Front rim of a wall clock: it holds the glass in, and people grip it to twist the face off. Measure heights from the rim of the plastic pan behind it, radii from the clock's axis.

- The pan's rim reaches radius 190 mm. On it stand four bosses, at 60, 120, 240 and 300°, ending at radius 189.2 mm. Each has a pilot hole pointing inward at height 4.5 mm for an ST2.2 countersunk screw with a 3.8 mm head.
- The front of the glass is at 24.2 mm and its radius is 176 mm. Foam tape, 4 mm thick, lies on it between radii 172 and 176 mm and should be squeezed by about 30 %.
- Keep the dial visible to radius 166.5 mm, and hide a ring that starts at 172.5 mm.

Two hands may twist the face against its stop with 150 N at the edge; a knock may give 50 N. Indoors. 20,000 a year.

This is a shallow ring with a deep skirt, and at 20,000 a year it pays to draw it from sheet: 3003-H14 aluminium, 0.8 mm, soft enough to draw. It is then pierced, drilled and powder coated black.

The skirt's inside is at 189.2 mm, so it lies on the bosses and the screws pull it tight without denting it. The countersinks sink the heads flush, where hands grip. The skirt ends 0.2 mm above the pan's rim, so the foam, not the skirt, takes up the height.

The front stands about 2.8 mm above the glass, which squeezes the tape by 30 %. It slopes back 4° toward the skirt. The opening is 336 mm across, 1.5 mm outside the dial's markings in radius. Its edge is sunk 2 mm, which stiffens it and hides the tape; 1 mm remains to the glass. Inside bend radii are 1.6 mm at the lip and 2.4 mm at the skirt, two and three times the sheet.

The model, in OpenSCAD:

```openscad
/* Bezel. Its origin is on the clock's axis, level with the skirt's end, 0.2 mm above the pan's rim; z runs outward.
Heights named _Z run outward from the clock's middle plane, 37 mm behind that rim. */

$fn = 96;
RING_FN = 360;
BEND_STEPS = 10;
eps = 0.01;

CASE_R = 190;
FRONT_Z = 65;
BEZEL_Z = 37.2;
BEZEL_T = 0.8;
OPENING_R = 168;
BEZEL_SLOPE = 4;
LIP_LAND = 1.2;
LIP_DROP = 2;
LIP_BEND = 1.6;
EDGE_BEND = 2.4;
SCREW_ANGLES = [60, 120, 240, 300]; // flush screws at the top and bottom of the bezel's skirt
SCREW_Z = 41.5;
SCREW_HEAD = 3.8;
SCREW_HOLE = 2.8;

function along(angle) = [cos(angle), sin(angle)];
function normal(angle) = [-sin(angle), cos(angle)];
function reverse(points) = [for (i = [len(points) - 1 : -1 : 0]) points[i]];

// Middle line of the bezel's sheet from lip to skirt.
function bezel_path() =
    let (
        half = BEZEL_T / 2,
        crown_r = OPENING_R + LIP_LAND + LIP_DROP,
        crown_z = FRONT_Z - BEZEL_Z - half,
        skirt = CASE_R - half
    )
    [
        [OPENING_R, crown_z - LIP_DROP],
        [OPENING_R + LIP_LAND, crown_z - LIP_DROP],
        [crown_r, crown_z],
        [skirt, crown_z - (skirt - crown_r) * tan(BEZEL_SLOPE)],
        [skirt, 0]
    ];

// One side of the sheet, at this offset from its middle line: straight runs joined by tangent bends.
function sheet_side(path, bends, offset) =
    let (
        last = len(path) - 1,
        runs = [for (i = [0 : last - 1]) atan2(path[i + 1].y - path[i].y, path[i + 1].x - path[i].x)]
    )
    [
        path[0] + offset * normal(runs[0]),
        for (i = [0 : len(bends) - 1])
            let (
                turn = runs[i + 1] - runs[i],
                radius = sign(turn) * bends[i],
                setback = bends[i] * tan(abs(turn) / 2),
                centre = path[i + 1] - setback * along(runs[i]) + radius * normal(runs[i])
            )
            for (step = [0 : BEND_STEPS])
                centre + (offset - radius) * normal(runs[i] + turn * step / BEND_STEPS),
        path[last] + offset * normal(runs[last - 1])
    ];

module profile() {
    path = bezel_path();
    bends = [for (bend = [LIP_BEND, LIP_BEND, EDGE_BEND]) bend + BEZEL_T / 2];
    outer = sheet_side(path, bends, BEZEL_T / 2);
    inner = reverse(sheet_side(path, bends, -BEZEL_T / 2));
    polygon(concat(outer, inner));
}

// Heads of the bezel's screws, with z outward.
module screw_places() {
    for (angle = SCREW_ANGLES)
        rotate([0, 0, angle])
            translate([CASE_R, 0, SCREW_Z - BEZEL_Z])
                rotate([0, 90, 0])
                    children();
}

module screw_hole() {
    translate([0, 0, -2 * BEZEL_T])
        cylinder(d = SCREW_HOLE, h = 2 * BEZEL_T + eps);
    translate([0, 0, -SCREW_HEAD / 2])
        cylinder(r1 = 0, r2 = SCREW_HEAD / 2 + eps, h = SCREW_HEAD / 2 + eps);
}

module bezel() {
    difference() {
        rotate_extrude($fn = RING_FN) profile();
        screw_places() screw_hole();
    }
}

bezel();
```
